On the right side of a floor robot a ledge is open between the lower hatch and the white panel above it. Close it with a trim piece that matches the glossy black ledge on the bumper. Datum: floor, machine centre; x runs to the machine's left, so this side is negative; y runs rearward.

The piece is carried by the hatch, whose 3 mm thick top edge is at height 108.5. Its outer face lies about 208 from the centre line and turns forward round a 55 mm corner. Behind y −55.5 the hatch itself rises higher. The panel's lower edge is at height 131.5 or more; its face is level with the hatch at y −55 but some 25 further in at y −164.

In front, a similar ledge on the bumper ends on a slanting line from (−100, −191) to (−300, −261), and moves 5 mm rearward when the bumper is hit squarely. A hit on one corner swings the bumper, and that end then moves up to 8.4 mm. The hatch swings open about an upright hinge. Wiped daily, kicked now and then.

A hollow curve joins the two outlines: from a 2 mm upright rim on the hatch's edge it sweeps in, flattest at first, and steepens toward the panel, narrow at the rear and broad at the front corner. The top stops at height 130, tucked 2 to 8 mm inside the panel's face, so no raw edge shows and the hatch can swing without touching.

It is moulded in polycarbonate, which takes the gloss straight from a polished tool and stands kicks. The wall is about 2.5 mm. Above its upright rim the curve leans inward all the way, so the tool opens straight, without slides.

The front end is cut parallel to the bumper's slant, 9 mm behind it. For the 5 mm stroke of a square hit a gap of 5.4 would do, but a hit on this corner brings the bumper's ledge back by up to 8.4, and would strike the trim 3 mm too early. With 9, 0.6 remains. The rear end stops 0.2 before the hatch's step. It is glued along the hatch's edge, which needs no screws in a visible face. A plain butt joint, 2.5 mm wide, would be too weak. A foot that bears on the broad front with 100 N, 20 mm in, bends it with 2000 Nmm; over 60 mm of seam that is 2000 / (60 × 2.5² / 6) = 32 N/mm², where a good glue bears about 20. So a lip along the seam, 1.5 mm thick and 8 deep, reaches down behind the hatch's wall, with 0.2 to 0.3 for glue. It thins downward, so the tool still opens straight, and it starts 2 mm outside the bumper's end, which passes it in a hit. Seam and lip, 2.7 apart between their middles, bend as one section of 60 × (2.5³ + 1.5³) / 12 + 150 × 90 / 240 × 2.7² = 505 mm⁴. The seam's outer edge, 2.3 from the common centre, then bears 2000 × 2.3 / 505 = 9 N/mm². The lip passes its share, some 600 N, to the wall through 60 × 8 mm of glue, at 1.3 N/mm².

The part in FreeCAD (millimetres):

```python
"""Right cove."""

import math
import FreeCAD as App
import Part
from FreeCAD import Vector

SKIRT = (-265, 520, 150, 55, 3000, 97, 108, 260, 233)
COVE_TOP = (-229, 520, 101, 83, 640, 97, 100, 260, 225)
WALL = 3
THIN = 2.5
BUMPER_TOP = 108
COVE_Z = 130
PANEL_END = -53
BUMPER_HALF = 191
BUMPER_SWING = 8.4  # the way of the bumper's end in a hit on one corner
polar = lambda r, degrees: (r * math.cos(math.radians(degrees)), r * math.sin(math.radians(degrees)))


def block(u0, u1, v0, v1, start, end):
    return Part.makeBox(u1 - u0, v1 - v0, end - start, Vector(u0, v0, start))


def plan_arcs(sizes, inset=0):
    """The eight tangent arcs of a plan, anticlockwise from the front bow: centre, radius, from and to in degrees."""
    front, bow, fx, fr, side, rx, rr, stern, rear = sizes
    nose, tail = Vector(0, front + bow, 0), Vector(0, rear - stern, 0)
    f = Vector(fx, nose.y - math.sqrt((bow - fr) ** 2 - fx ** 2), 0)
    b = Vector(rx, tail.y + math.sqrt((stern - rr) ** 2 - rx ** 2), 0)
    span, way = (b - f).Length, (b - f).normalize()
    along = ((side - fr) ** 2 - (side - rr) ** 2 + span ** 2) / (2 * span)
    s = f + way * along + Vector(-way.y, way.x, 0) * math.sqrt((side - fr) ** 2 - along ** 2)
    a = [math.degrees(math.atan2(v.y, v.x)) for v in (f - nose, f - s, b - s, b - tail)]
    left = [(f, fr, a[0], a[1]), (s, side, a[1], a[2]), (b, rr, a[2], a[3])]
    right = [(Vector(-c.x, c.y, 0), r, 180 - to, 180 - start) for c, r, start, to in reversed(left)]
    return [(c, r - inset, start, to) for c, r, start, to in [(nose, bow, -180 - a[0], a[0]), *left, (tail, stern, a[3], 180 - a[3]), *right]]


def plan(sizes, inset=0, z=0):
    return Part.Wire([Part.Arc(*[c + Vector(*polar(r, t), z) for t in (a, (a + b) / 2, b)]).toShape() for c, r, a, b in plan_arcs(sizes, inset)])


def cove_body(inset):
    """The hollow ledge that rises from the bumper to the front panel."""
    rows = [(0, 0), (0.33, 3), (0.62, 7.5), (0.85, 13.5), (1, 20), (1.08, 27)]  # share of the way in, rise
    edge = BUMPER_TOP + 2 - 0.7 * inset
    loops = [plan([a + (b - a) * share if k != 4 else 1 / (1 / a + (1 / b - 1 / a) * share) for k, (a, b) in enumerate(zip(SKIRT, COVE_TOP))], inset, edge + rise)
             for share, rise in rows]
    floor = plan(SKIRT, inset, BUMPER_TOP - 40)
    skirt = Part.makeLoft([floor, loops[0]], False, True)
    ledge = Part.makeLoft(loops, False, False, False, 8)
    skin = Part.Compound([Part.Face(floor), *skirt.Faces, *ledge.Faces, Part.Face(loops[-1])])
    skin.sewShape()
    return Part.Solid(skin.Shells[0])


def cove_seam(gap):
    """All that lies ahead of the slanted seam beside the cove."""
    corners = [(100, -400), (300, -400), (300, -259 + gap), (100, -189 + gap), (100, -400)]
    return Part.Face(Part.makePolygon([Vector(x, y, 0) for x, y in corners])).extrude(Vector(0, 0, 200))


def cove_lip():
    """It is glued behind the wall that carries the cove, and starts clear of the bumper's end."""
    foot, top = BUMPER_TOP - 7.5, BUMPER_TOP + 10
    side = lambda inset, draft: Part.makeLoft([plan(SKIRT, inset + draft, foot), plan(SKIRT, inset - draft, top)], True, True)
    strip = side(WALL + 0.2, 0.1).cut(side(WALL + 1.7, -0.1))
    strip = strip.common(block(BUMPER_HALF + 2, 300, -300, PANEL_END - 5, foot - 1, top + 1))
    return strip.common(cove_body(1).translated(Vector(0, 0, 0.5)))  # its top ends within the cove's own wall


def make_left_cove():
    cove = cove_body(0).cut(cove_body(THIN)).translated(Vector(0, 0, 0.5))
    cove = cove.common(block(100, 300, -300, PANEL_END - THIN - 0.2, BUMPER_TOP + 0.5, COVE_Z))
    cove = cove.fuse(cove_lip()).removeSplitter()
    return cove.cut(cove_seam(BUMPER_SWING - 1.4))  # 9 behind the bumper's cove


shape = make_left_cove()

result = shape.mirror(Vector(0, 0, 0), Vector(1, 0, 0))
Part.show(result)
```
